Turning this screw compresses the pilot spring of a hydraulic valve. Datum: the fixed stop that its inner end meets when fully in; distances run outward.
- Bonnet: 14 mm bore from 0 to 15, ending in a floor; M12 x 1 thread from 15 to 24. The screw goes in from inside, needs 8 mm of travel and must not come out under pressure.
- Spring: 8 mm outside diameter, its outer end at 19 with the screw in, on an 8 mm shim nominally 1 mm thick.
- Outside the bonnet: an M12 x 1 locknut 7 mm thick with 1 mm of slack, tightened to 10 Nm, then a knob with a 9 mm bore, 7 mm long, held by an M4 set screw.
- Spring load 115 N, plus oil at up to 40 bar on the 14 mm bore. A tool must be able to turn the screw at that pressure.
- Mineral oil, -20 to 70 °C; 2,000 a year.

To keep the screw captive, its seal sits on a head wider than the thread. The head is 13.9 mm in diameter and 7 mm long, so the 15 mm deep bore leaves exactly 8 mm of travel, with a stop at each end. A groove holds the O-ring and a back-up ring.

The spring goes inside the screw, which saves length: an 8.3 mm pocket, 20 mm deep, takes shim and spring. The thinnest section is the 10.6 mm thread relief round it, 34 mm². The spring bears beyond it, on the pocket's floor; the oil on the head round the pocket puts 399 N through it, 12 MPa. The locknut pulls harder: 10 Nm makes about 5.4 kN at a friction of 0.12, and with the head against the bonnet's floor that is up to 160 MPa here. Cold-drawn free-cutting steel yields at 375 MPa or more, so it is enough.

Outside, the thread runs on through the locknut to an 8.97 mm shank with a flat for the knob's set screw. Its end has a 4 mm hexagon socket, 4.5 mm deep, for a key when oil pressure makes the knob heavy. The screw is turned and threaded, the flat milled, the socket broached, and all of it blackened.

The part in OpenSCAD (millimetres):

```openscad
// Adjusting screw. z = 0 is the outer face of its head, and z runs inward.
// The brief's datum, the stop that the screw meets when fully in, is then at z = 7.

$fn = 96;

eps = 0.01;

POINT = 140;  // angle of the drills' points
PLAY = 0.1;
BREAK = 0.3;
HOUSING_HEX = 12;
SKIRT_L = 6;
SEAT_FACE = 2.5;
CONE_OUT = 2.5;
POPPET_COLLAR = 4.5;
PILOT_SPRING_FITTED_L = 20.5;
SHIM_T = 1;
SCREW_POCKET_D = 8.3;
// the screw's head: it holds the seal, and stops the travel both ways
PISTON_BORE = 14;
PISTON_L = 7;
PISTON_GROOVE = [11.6, 2, 5];  // root diameter, start, end
BONNET_HEX = 17.5;
PAD_L = 1.5;
BONNET_L = 11;
SCREW_THREAD = 12;
RELIEF_D = 10.6;
RELIEF_L = 2;
NUT_T = 7;
NUT_GAP = 1;
KNOB_T = 7;
SHANK_D = 9;
SHANK_PLAY = 0.03;
FLAT_AT = 3.8;
// hexagon socket, to turn the screw against the oil pressure
KEY_AF = 4;
KEY_L = 4.5;
KEY_DRILL = 4.1;
KEY_DRILL_L = 6;
SEAT_AT = BONNET_L - HOUSING_HEX;
POPPET_AT = SEAT_AT + SEAT_FACE - CONE_OUT - POPPET_COLLAR;
PILOT_SPRING_AT = POPPET_AT - PILOT_SPRING_FITTED_L;
SHIM_AT = PILOT_SPRING_AT - SHIM_T;
PISTON_AT = SEAT_AT - SKIRT_L - PISTON_L;
NUT_AT = -HOUSING_HEX - BONNET_HEX - PAD_L - NUT_T;
KNOB_AT = NUT_AT - NUT_GAP - KNOB_T;
SCREW_L = PISTON_AT - KNOB_AT;

// Height of a drill's point.
function point(d) = d / 2 / tan(POINT / 2);

// Outlines are lists of [diameter, z].
SCREW_OUTSIDE = [
    [SHANK_D - SHANK_PLAY - 2 * BREAK, -SCREW_L],
    [SHANK_D - SHANK_PLAY, BREAK - SCREW_L],
    [SHANK_D - SHANK_PLAY, KNOB_T - SCREW_L],
    [SCREW_THREAD - 1.4, KNOB_T - SCREW_L],
    [SCREW_THREAD, KNOB_T + 0.7 - SCREW_L],
    [SCREW_THREAD, 0]
];
SCREW_RELIEF = [RELIEF_D, -RELIEF_L, 0];

// A cylinder with both edges broken.
function barrel(d, length, edge = BREAK) =
    [[d - 2 * edge, 0], [d, edge], [d, length - edge], [d - 2 * edge, length]];

// Half section of an outline, closed to the axis.
module half_section(outline) {
    polygon([
        [0, outline[0][1]],
        for (p = outline) [p[0] / 2, p[1]],
        [0, outline[len(outline) - 1][1]]
    ]);
}

// Half section of a bore that opens at its upper end.
module hole(d, start, end) {
    translate([-eps, start])
        square([d / 2 + eps, end - start + eps]);
}

// Half section of a drilled hole that opens at z = 0 and goes up.
module drilled(d, depth) {
    polygon([
        [-eps, -eps],
        [d / 2, -eps],
        [d / 2, depth],
        [0, depth + point(d)],
        [-eps, depth + point(d)]
    ]);
}

// Half section of a groove, given as [root diameter, start, end].
module groove(g) {
    translate([g[0] / 2, g[1]])
        square([g[0] / 2, g[2] - g[1]]);
}

module socket(af, start, depth) {
    translate([0, 0, start - eps])
        linear_extrude(depth + eps)
            circle(d = af / cos(30), $fn = 6);
}

module screw() {
    difference() {
        rotate_extrude()
            difference() {
                half_section(concat(SCREW_OUTSIDE, barrel(PISTON_BORE - PLAY, PISTON_L)));
                groove(SCREW_RELIEF);
                groove(PISTON_GROOVE);
                hole(SCREW_POCKET_D, SHIM_AT - PISTON_AT, PISTON_L);
                translate([0, -SCREW_L])
                    drilled(KEY_DRILL, KEY_DRILL_L);
            }
        socket(KEY_AF, -SCREW_L, KEY_L);
        // flat for the set screw
        translate([FLAT_AT, -SHANK_D / 2, KNOB_T - SCREW_L])
            mirror([0, 0, 1])
                cube([SHANK_D, SHANK_D, KNOB_T + eps]);
    }
}

screw();
```
